Gardeners fill a robot's water tank from a standpipe, through a flat stainless sieve disc 236 mm across on top of the tank. The part stands on this disc and keeps the jet from running off sideways over the robot's roof before it has gone through the slots. Centred on the disc, four screws with heads 7.6 mm across lie on a 216 mm circle and must stay reachable from above; 25 a year.

A plain upright ring dams the water. Its bore has to pass the screw heads, which reach out to 216 + 7.6 = 223.6, so it is 227. With a wall of 1.21 the ring is 229.4 outside, and 3.3 mm of disc remain round it for the weld.

At 26 high it holds π/4 × 2.27² × 0.26 = 1.05 litres over the sieve, a buffer while the slots catch up with a surge.

A ring this wide and thin would waste almost all of a turned blank, and drawing it would need a press tool. Instead a strip is laser-cut, some 717 long at mid-wall, rolled round and welded shut. Stainless 304 matches the disc it is welded to and stays clean in constant wet.

CAD program (FreeCAD, mm):

```python
"""Filler collar. Dams the filling jet, so that it runs through the sieve and not over the cover."""

import FreeCAD as App
import Part
from FreeCAD import Vector

GA18 = 1.21
COLLAR_BORE = 227
COLLAR_H = 26

inside = COLLAR_BORE
outside = COLLAR_BORE + 2 * GA18
width = COLLAR_H

collar = Part.makeCylinder(outside / 2, width)
bore = Part.makeCylinder(inside / 2, width)

result = collar.cut(bore)
Part.show(result)
```
